Air at up to 0.7 MPa must not leak past the edges of a fixed plastic wall in a small rotary actuator. The wall stands between a 9 mm turning hub and a 20 mm bore, in a chamber 20 mm long whose outer corners have a 2 mm radius, and has a groove 1.3 mm wide and 1.3 mm deep all round, measured from those surfaces; the groove's core is nominally 2.9 x 17.4 mm with 0.7 mm corners and 0.6 degrees of draft. The hub swings 90 degrees in as little as 0.07 s, greased, and drag on it costs output torque. Yearly need: 3,000.

A closed band has no ends to leak at, so I mould one ring that stretches over the wall into its groove. Nitrile suits greased air.

The outline is 0.2 mm larger than the space on every side: 5.9 x 20.4 mm, with 2.2 mm radii where it meets the bore's corners. The band is 1.5 mm deep and is squeezed to 1.3, about 13%. It is 1 mm wide in a 1.3 mm groove, because rubber doesn't compress and needs somewhere to go: its section of 1.46 mm² sits in 1.69 mm².

Both edges are bevelled by 0.2 mm, which leaves a land 0.6 mm wide. A narrow land needs less force to seal, so it drags less on the hub. The inside copies the core, draft included. I compression mould it flat and part the mould at one side face, so that no flash crosses the land.

CAD program (OpenSCAD, mm):

```openscad
// Stopper seal. A closed band round the stopper, bevelled to a narrow land; drawn free.

$fn = 96;

DRAFT = 0.6;
BORE_D = 20;
HUB_D = 9;
CHAMBER_L = 20;
CORNER_R = 2;                           // of the chamber's outer corners; the seal follows it, and so meets the bore's mouth at 25 degrees when it is pushed in
LIP_W = 0.6;
SEAL_W = 1;
SEAL_DEPTH = 1.3;
SEAL_SQUEEZE = 0.2;

// The stopper's core, which its seal is stretched round.
module seal_seat() {
    nose = HUB_D / 2 + SEAL_DEPTH;
    back = BORE_D / 2 - SEAL_DEPTH;
    end = CHAMBER_L / 2 - SEAL_DEPTH;
    lean = end / 2 * tan(DRAFT);
    r = CORNER_R - SEAL_DEPTH;
    offset(r = r) offset(delta = -r)
        polygon([
            [nose - lean, 0], [nose + lean, -end], [back - lean, -end],
            [back + lean, 0], [back - lean, end], [nose + lean, end]
        ]);
}

// The seal's outer edge, rounded at the bore's side only.
module outline() {
    width = (BORE_D - HUB_D) / 2 + 2 * SEAL_SQUEEZE;
    length = CHAMBER_L + 2 * SEAL_SQUEEZE;
    r = CORNER_R + SEAL_SQUEEZE;
    translate([HUB_D / 2 - SEAL_SQUEEZE, 0])
        hull() {
            translate([0, -length / 2])
                square([width - r, length]);
            for (side = [-1, 1])
                translate([width - r, side * (length / 2 - r)])
                    circle(r);
        }
}

module seal() {
    rotate([90, 0, 0])
        difference() {
            // the land, bevelled to both faces
            hull() {
                linear_extrude(LIP_W, center = true)
                    outline();
                linear_extrude(SEAL_W, center = true)
                    offset(delta = -(SEAL_W - LIP_W) / 2)
                        outline();
            }
            linear_extrude(2 * SEAL_W, center = true)
                seal_seat();
        }
}

seal();
```
